Twenty countersunk screws hold a robot's arm tube to its shoulder casting, and their heads need a cover that keeps out dust and splashes and comes off by hand for service. The heads lie 0.2 mm under the floor of a groove 125 mm across and 17 mm wide, between shoulders 128 mm across. The cover goes on over the tube, whose largest diameter is also 128 mm, and must end flush so that nothing catches on it. It carries no load, but must not creep round or lift as the arm swings. One goes on each arm, 600 a year.

A plain elastic ring needs no fastener and comes off without tools. EPDM stands ozone and weather, which matters for rubber that stays stretched for years. The ring is compression moulded, and its simple section needs only a plain two-part mould.

The bore is 123.75 mm for a groove of 125 mm, so the fitted band stays stretched by 1% and grips the groove's floor. To pass the 128 mm shoulder it stretches by only 3.4%, which a hand can do. The outside must end flush at 128 mm, so it is moulded at 126.75 mm, which leaves a wall of 1.5 mm and stretches to 128 mm on the arm. Moulded at 128 mm, the band would have a wall of 2.1 mm in a groove 1.5 mm deep, and on the arm it would stand about 0.6 mm proud all round. At 16.7 mm the band is 0.3 mm narrower than the groove, so it drops in without bulging.

The part in build123d (millimetres):

```python
"""Upper root band."""

from dataclasses import dataclass
from functools import cache
from build123d import *

SUNK_HEAD = 2.24  # ISO 10642, in diameters
BAND_T, BAND_STRETCH = 1.5, 0.01  # a band is drawn as moulded; stretched into its groove, it ends flush
BAND_GAP = 0.3


@dataclass(eq=False)
class TubeEnd:
    """Where a tube meets a casting: the tube sits on a spigot, and its screws lie under a band."""

    r: float
    at: float  # from the joint's axis
    band: float
    seat: float
    length: float
    screw: int
    screws: int
    screw_l: int
    pin_turn: float = 0  # on the spigot

    def __post_init__(e):
        e.collar_r, e.bore, e.screw_z = e.r - BAND_T, e.seat - 1.5 * e.screw - 0.5, e.band - SUNK_HEAD * e.screw / 2 - BAND_T


UPPER_ROOT = TubeEnd(r=64, at=90, band=17, seat=58, length=22, screw=5, screws=20, screw_l=12)


def chamfered(corners):
    """A closed outline; a corner (r, z, c) is broken by c."""
    points = []
    for before, here, after in zip(corners[-1:] + corners, corners, corners[1:] + corners[:1]):
        corner = Vector(here[:2])
        ends = [corner + (Vector(other[:2]) - corner).normalized() * here[2] for other in (before, after)] if len(here) > 2 else [corner]
        points += [(p.X, p.Y) for p in ends]
    return points


def section(corners):
    """Half section of a round piece, to be revolved about z."""
    return Face(Wire.make_polygon([(r, 0, z) for r, z in chamfered(corners)]))


def hoop(inner, outer, z, height, edge=None):
    """Half section of a plain ring."""
    broken = (edge,) if edge else ()
    return section([(inner, z, *broken), (outer, z, *broken), (outer, z + height, *broken), (inner, z + height, *broken)])


@cache
def make_band(seam):
    """The rubber band over the screws of a joint's seam or a tube's end."""
    bore = seam.collar_r * (1 - BAND_STRETCH)
    with BuildPart() as band:
        revolve(hoop(bore, bore + BAND_T, 0, seam.band - BAND_GAP))
    return band.part


result = make_band(UPPER_ROOT)
```
